Wind tries to pull a solar rack's anchors out of the top of a concrete pier. Design the bar that leads this pull down to the pile; two stand in each pier.

Take the centre of the pile head as datum. The pier is 400 x 400 mm and 600 high, and steel needs 50 mm of cover. Three square stirrups of 8 mm rod, 292 mm on their centre lines and with corners bent to a 20 mm centre-line radius, lie at heights 80, 290 and 500. Your bars stand inside them and touch them, one at x = -136 and one at x = +136. The pile's own bars rise to 500 at x, y = ±95.

The worst pier sees 13 kN of lift and 5.5 kN m of tipping. Yearly need: 36,000.

Two upright legs joined over the top make a hairpin. It hooks over the concrete that the anchors pull on, and needs no end hooks. It is bent from 12 mm S355 rod in two bends of 30 mm centre-line radius, twice the rod's diameter on the inside.

The centre line of the top runs at 544 mm, which leaves the 50 mm of cover and clears the pile's bars. The legs stand on the pile head and need no spacers. They are 240 mm apart: the straight part of a stirrup ends 126 mm from the middle, so a leg at 120 still touches it squarely for a weld.

Tipping puts 5.5 kN m / 0.24 m / 2 = 11.5 kN on a leg, and lift adds 13 / 4 = 3.3 kN. On 113 mm² that is about 130 MPa, well under the steel's 355.

CAD program (CadQuery, mm):

```python
"""Cage bar. Hairpin that leads the anchors' pull down to the starter bars; it stands on the pile's head, at z = 0.
It is drawn in the plane x = 0; in the pier, one copy stands at x = -136 and one at x = +136."""

import cadquery as cq

BLOCK_H = 600
CAGE_BAR_D, CAGE_BAR_W, CAGE_BAR_BEND, COVER = 12, 240, 30, 50
CAGE_BAR_H = BLOCK_H - COVER - CAGE_BAR_D / 2
d = CAGE_BAR_D

y = CAGE_BAR_W / 2
path = (
    cq.Workplane("YZ")
    .moveTo(-y, 0)
    .lineTo(-y, CAGE_BAR_H - CAGE_BAR_BEND)
    .tangentArcPoint((CAGE_BAR_BEND, CAGE_BAR_BEND))
    .lineTo(y - CAGE_BAR_BEND, CAGE_BAR_H)
    .tangentArcPoint((CAGE_BAR_BEND, -CAGE_BAR_BEND))
    .lineTo(y, 0)
    .wire()
)
bar = cq.Workplane("XY", origin=(0, -y, 0)).circle(d / 2).sweep(path)

result = bar
```
